In a table fruit press the juice tray stands on a flat support, which rests on two beams. The support passes the pressing force from the tray into the beams.

Datum: the screw's axis; x to the right, y to the back.

- Beams: steel, running along x, top faces level, from y = 20 to 40 and from -20 to -40 mm. The support is fixed to them.
- Four steel bars, 5 mm thick and 16 mm high, are fixed on top, running along y at x = ±29 (236 mm long) and ±87 (166 mm long). They carry the tray's middle.
- Tray: 350 mm across; the support must not show beyond it. Its flat outer ring, 125 to 149 mm from the axis, rests on the support.
- Spout: 25 mm outside, under the tray at y = -138. The tray may go in either way round.
- Load: 0.2 MPa over a circle of 252 mm; 0.5 MPa without lasting bend.
- Wash water must drain from between the bars.
- 3,000 a year.

A bare 3 mm plate can't do this alone. The pressed circle reaches 86 mm beyond the beams, and 0.2 x 86² / 2 over a section modulus of 1.5 mm³ per mm is about 490 MPa. But the bars are welded along it and take that bending with it, so 3 mm S355 is enough.

The outline is 290 x 256 mm. Left whole, its corners would reach 193 mm from the axis and stick out past the tray. Cutting 48 mm off each brings them within 166.

A notch of 18 mm radius at front and back leaves 5 mm round the spout for its weld, whichever way the tray is put in.

Six 40 mm holes drain the spaces between the bars. They lie 6.5 mm clear of each bar and 25 mm outside the beams, and leave 15 mm of steel to the notches.

It is one flat laser-cut shape with no bends, powder coated after welding.

The part in CadQuery (millimetres):

```python
"""Tray support."""

import cadquery as cq

SUPPORT_L, SUPPORT_W, SUPPORT_T, SUPPORT_CORNER, SUPPORT_R = 290, 256, 3, 48, 3
WINDOW_D, WINDOW_Y = 40, 85  # wash water drains between the ribs
NOTCH_R = 18  # clears the spout and its weld, either way round
DRAIN_Y = -138
RIB_PITCH = 58

result = (
    cq.Workplane("XY")
    .box(SUPPORT_L, SUPPORT_W, SUPPORT_T, centered=(True, True, False))
    .edges("|Z")
    .chamfer(SUPPORT_CORNER)
    .faces(">Z")
    .workplane(origin=(0, 0, 0))
    .pushPoints([(0, DRAIN_Y), (0, -DRAIN_Y)])
    .circle(NOTCH_R)
    .cutThruAll()
    .edges("|Z")
    .fillet(SUPPORT_R)
    .faces(">Z")
    .workplane(origin=(0, 0, 0))
    .rarray(RIB_PITCH, 2 * WINDOW_Y, 3, 2)
    .hole(WINDOW_D)
)
```
